This block hangs a small air gripper on a vertical rail behind a robot tool. Datum: the middle of the rail's face, x across it, z outward.

The rail's dovetail is 17.5 mm over the tips, which lie 0.5 below its face, and 2.5 high, with 45° flanks. A loose jaw, already designed, grips the flank at plus x. It needs a flat at x 6.55 to bear on, takes up the space beyond that out to z 9, and is held by two M4 screws at z 4.5, 7.5 mm above and below the middle.

The gripper's back is 22 × 30 mm. From it stand a round cylinder plug, 17.96 mm across and 2 high, which your part must hold in against 121 N, and a 2.5 mm dowel, 3 high, 12 mm below centre. Four M2.5 × 25 bolts at x ±8.3, 12 mm above and below centre, need 22 mm of length beyond your part. The gripper must also fit upside down. With its insert it puts 12 N on the mount, 70 mm out. 40 a year.

The mount is both hook and cylinder cover, so I mill it as one 6061-T6 block, 31 mm tall and 17 mm thick. One side has a fixed jaw that hooks under the rail's flank; the other has the flat at x 6.55 and two blind M4 threads for the loose jaw. The gripper lifts off the rail once those two screws are out.

An 18 mm recess, 2 mm deep, centres the plug and backs it up. The 121 N returns through four bolts, about 30 N each.

The bolts go in from the rail side through 5 mm counterbores, leaving 3 mm under their heads, which gives the 22 mm beyond. At 17 mm thickness the heads stay 2.5 mm clear of the loose jaw. The counterbores nick the fixed jaw near its ends, but its middle 19 mm stays whole.

Two dowel holes, above and below centre, allow the gripper either way up.

The part in build123d (millimetres):

```python
"""Gripper mount. Hooks on the rear rail, and is the cylinder's rear cover."""

import math
from collections import namedtuple
from build123d import *

G18 = 9.73  # ISO 228 G1/8
TAP_DRILL = {2: 1.6, 2.5: 2.05, 3: 2.5, 4: 3.3, 5: 4.2, 6: 5, G18: 8.8}
CLEAR = {2: 2.4, 2.5: 2.9, 3: 3.4, 4: 4.5, 5: 5.5}
LEAD = 0.4  # lead-in chamfer of bores and shafts
WIDE_W = 17.5
RAIL_TIP = 0.5
JAW_H, JAW_LAND = 2.2, 0.3
SLIT = 0.8
Jaw = namedtuple("Jaw", "rail length outer depth screw_z screw_y")
MOUNT_JAW = Jaw(WIDE_W, 28, 15, 9, 4.5, (-7.5, 7.5))
GRIP_W = 22
MOUNT_T, MOUNT_H = 17, 31
PILOT_D = 18
PILOT_H = 2
DOWEL_D = 2.5
DOWEL_L = 6
REAR_DOWEL = (0, -12)
GRIP_BOLTS = [(x, y) for x in (-8.3, 8.3) for y in (-12, 12)]
BOLT_SEAT, BOLT_SINK_D = 3, 5
Drill = namedtuple("Drill", "at along d depth tapped point", defaults=(0, 118))
X = Vector(1, 0, 0)
Z = Vector(0, 0, 1)
UP = (Align.CENTER, Align.CENTER, Align.MIN)


def facing(origin, z):
    return Plane(origin, z_dir=z).location


def drill(*holes):
    for hole in holes:
        r = (TAP_DRILL[hole.d] if hole.tapped else hole.d) / 2
        with Locations(facing(hole.at, hole.along)):
            Cylinder(r, hole.depth, align=UP, mode=Mode.SUBTRACT)
            if hole.tapped:
                Cylinder(hole.d / 2, hole.tapped, align=UP, mode=Mode.SUBTRACT)
            if hole.point < 180:
                with Locations((0, 0, hole.depth)):
                    Cone(r, 0, r / math.tan(math.radians(hole.point / 2)), align=UP, mode=Mode.SUBTRACT)


def through(at, along, d, length, tapped=False):
    return Drill(at, along, d, length, length if tapped else 0, 180)


def dowel_hole(at, along, d, depth):
    """Reamed to a shoulder, over a pilot hole that goes deeper."""
    return [Drill(at, along, d, depth, 0, 180), Drill(at, along, round(d - 0.2, 1), depth + 0.6, 0, 140)]


def lead_in(at, along, d, size=LEAD, angle=90):
    with Locations(facing(at, along)):
        Cone(d / 2 + size, d / 2, size / math.tan(math.radians(angle / 2)), align=UP, mode=Mode.SUBTRACT)


def outline(points, plane=Plane.XY, rounds=()):
    """A closed outline; rounds gives (corner, radius)."""
    with BuildSketch(plane) as sketch:
        Polygon(*points, align=None)
        for corner, radius in rounds:
            fillet(sketch.vertices().sort_by_distance((*points[corner], 0))[0], radius)
    return Sketch([f if f.normal_at().dot(plane.z_dir) > 0 else -f for f in sketch.sketch.faces()])


def jaw_root(width):
    return width / 2 + RAIL_TIP


def jaw_lip(width):
    return jaw_root(width) - JAW_H + JAW_LAND


def jaw(width, side=1):
    """A jaw's inner face, from the rail's face to the jaw's tip."""
    return [(side * jaw_root(width), 0), (side * jaw_lip(width), JAW_LAND - JAW_H), (side * jaw_lip(width), -JAW_H)]


def jaw_seat(kind):
    """The face that a loose jaw's heel bears on."""
    return jaw_lip(kind.rail) - SLIT


def jaw_threads(kind, tapped, depth):
    return [Drill((jaw_seat(kind), y, kind.screw_z), -X, 4, depth, tapped) for y in kind.screw_y]


MOUNT_FIXED = 13
MOUNT_PLATE_X = GRIP_W / 2 + 0.6
MOUNT_LEDGE = MOUNT_JAW.depth + 0.1
MOUNT_SINKS = [through((x, y, -JAW_H), Z, BOLT_SINK_D, MOUNT_T - BOLT_SEAT + JAW_H) for x, y in GRIP_BOLTS]
MOUNT_BOLT_HOLES = [through((x, y, MOUNT_T - BOLT_SEAT), Z, CLEAR[2.5], BOLT_SEAT) for x, y in GRIP_BOLTS]
MOUNT_THREADS = jaw_threads(MOUNT_JAW, 8.8, 10)
MOUNT_DOWEL_HOLES = [dowel_hole((0, side * REAR_DOWEL[1], MOUNT_T), -Z, DOWEL_D + 0.03, DOWEL_L / 2 + 0.5) for side in (-1, 1)]  # for a gripper either way up

seat = jaw_seat(MOUNT_JAW)
with BuildPart() as part:
    section = [(seat, 0), *jaw(WIDE_W, -1), (-MOUNT_FIXED, -JAW_H), (-MOUNT_FIXED, MOUNT_T), (MOUNT_PLATE_X, MOUNT_T), (MOUNT_PLATE_X, MOUNT_LEDGE), (seat, MOUNT_LEDGE)]
    extrude(outline(section, Plane.XZ), MOUNT_H / 2, both=True)
    drill(*MOUNT_SINKS, *MOUNT_BOLT_HOLES, *MOUNT_THREADS, *MOUNT_DOWEL_HOLES[0], *MOUNT_DOWEL_HOLES[1])
    drill(through((0, 0, MOUNT_T), -Z, PILOT_D, PILOT_H))
    lead_in((0, 0, MOUNT_T), -Z, PILOT_D, 0.3)

result = part.part
```
